We need the foot of a welded robot pedestal. It spreads the robot's tilting moment into a concrete floor.

- Datum: centre of the underside.
- Floor: eight M16 anchors, at the corners and mid-sides of a 644 mm square.
- Above: a square box column, 300 mm outside and 288 mm inside, centred and welded on. Four 12 mm gussets reach 85 mm out from the middles of its sides.
- The column's top is closed by a plate with a 200 mm hole.
- Load: 7.7 kN m in an emergency stop, from any side.
- Room: 850 × 850 mm of floor.
- The booth is dusty and gets hosed down. The pedestal is painted after welding, and people handle its edges.

1,500 a year, in small lots.

The anchors fix the pattern, so the free choices are thickness and outline. I take S235 plate, which welds easily, and laser-cut it: small lots then need no tool.

Tilting about one edge, the three far anchors pull about 3.2 kN each. They stand 322 − 150 = 172 mm from the column's face. That bends the plate with 3 × 3.2 × 172 = 1,650 N m. A section 710 mm wide and 15 mm thick has 26,600 mm³, so it sees 62 MPa there, and about 100 MPa on the side that presses on the floor, before the gussets help. S235 yields at 235 MPa.

The outline is 710 mm square, which leaves 33 mm from each anchor's centre to the edge. The holes are 18 mm, to take up anchors that stand slightly off. A 200 mm hole inside the column keeps the box open at the bottom and saves 3.7 kg. The outer edges are chamfered 0.5 mm on both sides, for hands and for paint. The corners have a 4 mm radius.

CAD program (CadQuery, mm):

```python
"""Floor plate."""

import cadquery as cq

EDGE = 0.5
FLOOR_SIDE, FLOOR_T, FLOOR_R, ANCHOR_PITCH, ANCHOR_HOLE = 710, 15, 4, 322, 18
ANCHORS = [(i * ANCHOR_PITCH, j * ANCHOR_PITCH) for i in (-1, 0, 1) for j in (-1, 0, 1) if i or j]
TOP_VENT = 200


def make_floor_plate():
    return (
        cq.Workplane("XY")
        .box(FLOOR_SIDE, FLOOR_SIDE, FLOOR_T, centered=(True, True, False))
        .edges("|Z")
        .fillet(FLOOR_R)
        .faces("|Z")
        .edges()
        .chamfer(EDGE)
        .faces(">Z")
        .workplane(origin=(0, 0, FLOOR_T))
        .hole(TOP_VENT)
        .pushPoints(ANCHORS)
        .hole(ANCHOR_HOLE)
    )


result = make_floor_plate()
```
